A block plane's clamping cap hooks under a bar that spans the body, and this part is that bar. The body's two cast iron walls have inner faces 36.8 mm apart and outer faces 43.8 mm apart, centred on the middle plane. Each has a 4.1 mm hole, countersunk at 90 degrees to 5.1 mm at the outer face. The cap's seat is a groove of 2 mm radius, 35 mm wide and also centred. It pulls square to the bar with 1,610 N after a firm turn of the clamp, and with 2,290 N if the thread is oiled. The bar stays in for life, must not stand out of the walls where fingers grip, and must not wedge the brittle iron apart. The plane is made 10,000 times a year.

Holes and seat call for a 4 mm bar, so strength has to come from the steel. The seat ends close to the walls. With the load taken 3.5 mm from the middle of each wall, the bending stress is 805 x 3.5 / 6.28 = 450 MPa, and about 640 MPa when oiled. Alloy steel 42CrMo4 wire at about 30 HRC yields near 800 MPa and can still be formed.

Upsetting solid ends could swell the shank in its holes and load the walls. Each end is therefore cupped, 1 mm deep and 3.7 mm across once flared, which leaves a thin rim. Two punches flare both rims at once to 4.5 mm, inside the countersinks. The bar is then too wide to pass the 4.1 mm holes, yet free in them. At 43.2 mm long, it ends 0.3 mm inside each outer face and needs no dressing.

CAD program (FreeCAD, mm):

```python
"""Cross rod. As set: a punch flares the thin rim of each hollow end into its countersink, with too little force to swell the rod."""

from math import radians, tan
import FreeCAD as App
import Part
from FreeCAD import Vector

DRAFT = 1.5
SOLE_STOCK = 2
WIDTH = 45
EDGE_X, BED_ANGLE = 37, 23  # where the plane of the bed meets the sole
ROD_X, ROD_Z, ROD_D = 22, 12.5, 4
ROD_SINK = 5.1
ROD_FLARE = 4.5
CUP_D, CUP_DEPTH = 3.7, 1  # the hollow in each end, as flared
BED = App.Placement(Vector(EDGE_X, 0, 0), App.Rotation(Vector(0, 1, 0), -BED_ANGLE))
ROD = BED.multVec(Vector(ROD_X, 0, ROD_Z))
ROD_SPAN = round(WIDTH - 2 * (ROD.z + SOLE_STOCK) * tan(radians(DRAFT)), 1)  # over the countersinks
ROD_L = ROD_SPAN - (ROD_SINK - ROD_FLARE)

end, flare = ROD_L / 2, (ROD_FLARE - ROD_D) / 2
profile = [(0, 0), (ROD_D / 2, 0), (ROD_D / 2, end - flare), (ROD_FLARE / 2, end), (CUP_D / 2, end),
           (CUP_D / 2 - CUP_DEPTH, end - CUP_DEPTH), (0, end - CUP_DEPTH), (0, 0)]
half = Part.Face(Part.makePolygon([Vector(x, 0, z) for x, z in profile])).revolve(
    Vector(0, 0, 0), Vector(0, 0, 1), 360)
rod = half.fuse(half.mirror(Vector(0, 0, 0), Vector(0, 0, 1)))

result = rod
Part.show(result)
```
